- Carries two hydraulic hoses and a lead over the top of a forklift mast, between two chain wheels.
- Needed: 100 a year. It runs in damp air and gets no regular greasing.
- Datum: its axis and its middle.
- Support: two fixed 40 mm steel pins, one from each side. Each stands 22 mm out of a flat hanger, and the hangers' faces are at ±64.5 mm.
- Hoses: 16 mm, at -32 and 32 mm. Lead: 12 mm, in the middle.
- The hoses' centre line must run at 84 mm radius, since their fixed ends stand 84 mm behind and ahead of the axis.
- A guard bar lies 98 mm above the axis.
- Tension: 0.2 kN in each strand. Speed: 17 rpm, back and forth.

The load is light and slow: six strands of 0.2 kN give 1.2 kN on two pins. Over about 40 x 43 mm of bore that is 0.7 MPa, at under 0.04 m/s. Acetal runs dry on steel under that, and doesn't rust, so the pulley needs no bearing or grease. It is turned in one piece.

The groove floors lie at 76 mm radius, which puts the centre of a 16 mm hose at 84 mm. Each groove is 20 mm wide, so a hose lies in it without being pinched. The 12 mm lead uses the same groove, and runs 2 mm lower than the hoses.

The rim stands at 88 mm radius. The gap to the guard is then 10 mm, less than a hose's thickness, so a slack hose can't climb out.

The width is 128 mm, with 0.5 mm free at each hanger. The bore is 40.2 mm, for easy running on the pins.

The model, in build123d:

```python
"""Hose pulley."""

from build123d import *

PIVOT_D = 40
SHEAVE_D = 150
SHEAVE_W = 50
CHAIN_Y = 105
HANGER_T = 15
CHAIN_D = 18.1  # height of the plates of a leaf chain BL646, ISO 4347
SHEAVE_GRIP = SHEAVE_W + 1 + 2 * HANGER_T
STRAND = (SHEAVE_D + CHAIN_D) / 2
HOSE_YS = (-32, 0, 32)
HOSE_D = 16
HOSE_GROOVE = 20


def outline(points, mode=Mode.ADD):
    """A polygon in the open sketch; a third number rounds that corner."""
    face = Face(Wire.make_polygon([p[:2] for p in points]))
    for x, y, *radius in points:
        if radius:
            face = face.fillet_2d(radius[0], [face.vertices().sort_by_distance((x, y, 0))[0]])
    add(face, mode=mode)


def spin(profile, mode=Mode.ADD):
    """Revolves (radius, z) corners about Z into the open part."""
    with BuildSketch(Plane.XZ) as section:
        outline(profile)
    revolve(section.sketch, Axis.Z, mode=mode)


def hose_pulley_half():
    return CHAIN_Y - SHEAVE_GRIP / 2 - 0.5


half, hole, rim, floor = hose_pulley_half(), PIVOT_D / 2 + 0.1, STRAND + 4, STRAND - HOSE_D / 2
grooves = [(r, y + s * HOSE_GROOVE / 2) for y in HOSE_YS for r, s in ((rim, -1), (floor, -1), (floor, 1), (rim, 1))]
with BuildPart() as part:
    spin([(hole, 1 - half), (hole + 1, -half), (rim - 1, -half), (rim, 1 - half), *grooves, (rim, half - 1), (rim - 1, half), (hole + 1, half), (hole, half - 1)])

result = part.part
```
